- Closes the rear of a joint's motor, carries the shaft's floating rear bearing, and is the base for two circuit boards and a cap.
- Datum: the face on which the cap's rim lands, z = 0, forward positive.
- Motor housing: face at z = 5, 90 across, bore 76.1; M2.5 threads on an 85 circle at 0 degrees and every 60; a 2 mm dowel stands 2 out at 46 degrees on 83.
- Bearing 20 x 32 x 7 with its rear face at z = 3, pushed forward with 45 N by a wave washer (31.6 x 27.2) in a 1.5 gap.
- Cap: 78 outside, 74 bore; three M2.5 screws on a 48 circle at 37, 157 and 277 degrees, reaching 4.6 in.
- Board posts with M2.5 studs 6 long: on 48 at 17, 137 and 257; on 64 at 12, 84, 157 and 277.
- A 26 mm hub turns on the axis up to z = 0.85. A key must reach its screw at 0 degrees, z = -1.65.
- Leads with plugs of 11.6 x 5.2 and 4 x 2.9 pass through, in sleeves.
- Bearing axis true to the housing within 0.02 mm.
- Yearly need: 500.

Turned from 6061 bar, the plate gets its bearing seat and its 76.09 mm pilot in one chucking, which is what the 0.02 mm asks. Holes and recesses are milled afterwards, and it is anodised with bearing seat and pilot masked: a coat of 10 microns would close the seat by about 0.01 mm, where the bearing must slide, and swell the pilot by as much, which is all its play.

The rim is 5 thick and the web 7, so the 6 mm studs find full thread. A 38 mm boss carries the 32 mm seat with a 3 mm wall. Behind the bearing a 1.5 lip backs the washer; its 28 mm bore passes the hub with 1 mm all round.

A rear spigot, 73.94 across and 3.5 long, centres the cap. It has a 5 mm slot at 0 degrees for the key. The six rim screws sit in recesses 3 deep, so their 2.5 heads lie below the face, over 2 mm of metal.

The larger plug measures 12.7 across its corners and passes a 13 mm hole; the smaller one has a 7 mm hole.

CAD program (CadQuery, mm):

```python
"""Rear plate."""

import math
import cadquery as cq

BODY_D = 90
PLATE_T = 5
SEAM, EDGE, LEAD = 0.2, 0.3, 0.5
PILOT_PLAY = 0.01  # the middle of H6/js6
CAP_PLAY = 0.06  # the middle of H7/f7
BOND = 0.1  # for the stator's epoxy
M25 = 2.5
M25_CLEAR = 2.9
DOWEL_SLIP = 2.1
DOWEL_SLIP_DEPTH = 2.5


def spaced(count, first=0.0, group=(0,)):
    """Angles of count evenly spaced groups, anticlockwise as seen from the output."""
    return [first + k * 360 / count + a for k in range(count) for a in group]


NOTCH_W = 6.2
REAR_NOTCH_L = 3
REAR_PCD, REAR_AT = 85, spaced(6)
TIE_PCD = 83
DOWEL_AT = [46]
STATOR_D = 76
REAR_BEARING = (20, 32, 7)
WASHER_GAP = 1.5
CAP_BORE = 74
CAP_SPIGOT_L, PLATE_RIM_BORE, PLATE_WEB_T, PLATE_BOSS_D, PLATE_LIP_T, PLATE_LIP_D, KEY_SLOT_W = 3.5, 71, 7, 38, 1.5, 28, 5
PLATE_BOSS_L = PLATE_LIP_T + WASHER_GAP + REAR_BEARING[2]
STATOR_SEAT_D = STATOR_D + BOND
CAP_SCREW_PCD = 48
CAP_SCREW_AT = spaced(3, 90)
BOARD_TURN = -53
SOCKET_AT = (117, 157)
BRIDGE_POST_AT = CAP_SCREW_AT[1:]
DRIVE_POST_PCD, DRIVE_POST_AT = 64, [65, sum(SOCKET_AT) / 2, *BRIDGE_POST_AT]  # the drive board's posts: one by its power and data sockets, two beside its power transistors
ENCODER_SHIFT = -20  # the encoder board's frame in the cap's
ENCODER_TURN = BOARD_TURN + ENCODER_SHIFT
ENCODER_POST_PCD = 48
ENCODER_POST_AT = spaced(3, 90)
PLUG_R, PHASE_AT, THERMISTOR_AT = 30.5, 270, 180
PHASE_ANGLE, THERMISTOR_ANGLE = PHASE_AT + BOARD_TURN, THERMISTOR_AT + BOARD_TURN
PHASE_WAY, THERMISTOR_WAY = (13, 27.5, PHASE_ANGLE - 38), (7, PLUG_R, THERMISTOR_ANGLE - 22)


def chamfered(corners):
    """The points (diameter, z) of a closed turned section whose corners are (diameter, z) or (diameter, z, chamfer)."""
    points = []
    for k, (d, z, *chamfer) in enumerate(corners):
        if not chamfer:
            points.append((d, z))
            continue
        for d_to, z_to, *_ in (corners[k - 1], corners[(k + 1) % len(corners)]):
            share = chamfer[0] / math.hypot((d_to - d) / 2, z_to - z)
            points.append((d + (d_to - d) * share, z + (z_to - z) * share))
    return points


def half_section(corners):
    return cq.Workplane("XZ").polyline([(d / 2, z) for d, z in chamfered(corners)]).close()


def holes(d, pcd, angles, z, depth):
    """Drills on a circle, down from a face that looks toward the output."""
    places = [(pcd / 2 * math.cos(math.radians(a)), pcd / 2 * math.sin(math.radians(a))) for a in angles]
    return cq.Workplane("XY", origin=(0, 0, z)).pushPoints(places).circle(d / 2).extrude(-depth)


def notches(pcd, count, z, length):
    """Round-ended recesses for screw heads, open to the rim."""
    return (
        cq.Workplane("XY", origin=(0, 0, z))
        .polarArray(pcd / 2 + NOTCH_W / 2, 0, 360, count)
        .slot2D(2 * NOTCH_W, NOTCH_W)
        .extrude(length)
    )


PLATE_OUTSIDE = [(CAP_BORE - CAP_PLAY, -CAP_SPIGOT_L, LEAD), (CAP_BORE - CAP_PLAY, 0), (BODY_D, 0, EDGE), (BODY_D, PLATE_T, SEAM), (STATOR_SEAT_D - PILOT_PLAY, PLATE_T),
                 (STATOR_SEAT_D - PILOT_PLAY, PLATE_WEB_T, LEAD), (PLATE_BOSS_D, PLATE_WEB_T), (PLATE_BOSS_D, PLATE_BOSS_L, EDGE)]
PLATE_INSIDE = [(REAR_BEARING[1], PLATE_BOSS_L, LEAD), (REAR_BEARING[1], PLATE_LIP_T), (PLATE_LIP_D, PLATE_LIP_T), (PLATE_LIP_D, 0, EDGE),
                (PLATE_RIM_BORE, 0), (PLATE_RIM_BORE, -CAP_SPIGOT_L, SEAM)]
PLATE_CAP_AT, PLATE_DRIVE_AT = ([a + BOARD_TURN for a in angles] for angles in (CAP_SCREW_AT, DRIVE_POST_AT))
PLATE_ENCODER_AT = [a + ENCODER_TURN for a in ENCODER_POST_AT]
PLATE_THREADS = {"cap screws": (CAP_SCREW_PCD, PLATE_CAP_AT), "drive board posts": (DRIVE_POST_PCD, PLATE_DRIVE_AT),
                 "encoder board posts": (ENCODER_POST_PCD, PLATE_ENCODER_AT)}

plate = half_section(PLATE_OUTSIDE + PLATE_INSIDE).revolve(360, (0, 0, 0), (0, 1, 0))
plate = plate.cut(notches(REAR_PCD, len(REAR_AT), 0, REAR_NOTCH_L))
plate = plate.cut(holes(M25_CLEAR, REAR_PCD, REAR_AT, PLATE_T, PLATE_T))
for pcd, angles in PLATE_THREADS.values():  # M2.5
    plate = plate.cut(holes(M25, pcd, angles, PLATE_WEB_T, PLATE_WEB_T))
for d, r, angle in (PHASE_WAY, THERMISTOR_WAY):  # for the motor's leads
    plate = plate.cut(holes(d, 2 * r, [angle], PLATE_WEB_T, PLATE_WEB_T))
# a key reaches the motor encoder's set screw through this slot
key_slot = (
    cq.Workplane("XY", origin=(0, 0, -CAP_SPIGOT_L))
    .box(BODY_D / 2, KEY_SLOT_W, CAP_SPIGOT_L, centered=(False, True, False))
)
plate = plate.cut(key_slot)
plate = plate.cut(holes(DOWEL_SLIP, TIE_PCD, DOWEL_AT, PLATE_T, DOWEL_SLIP_DEPTH))

result = plate
```
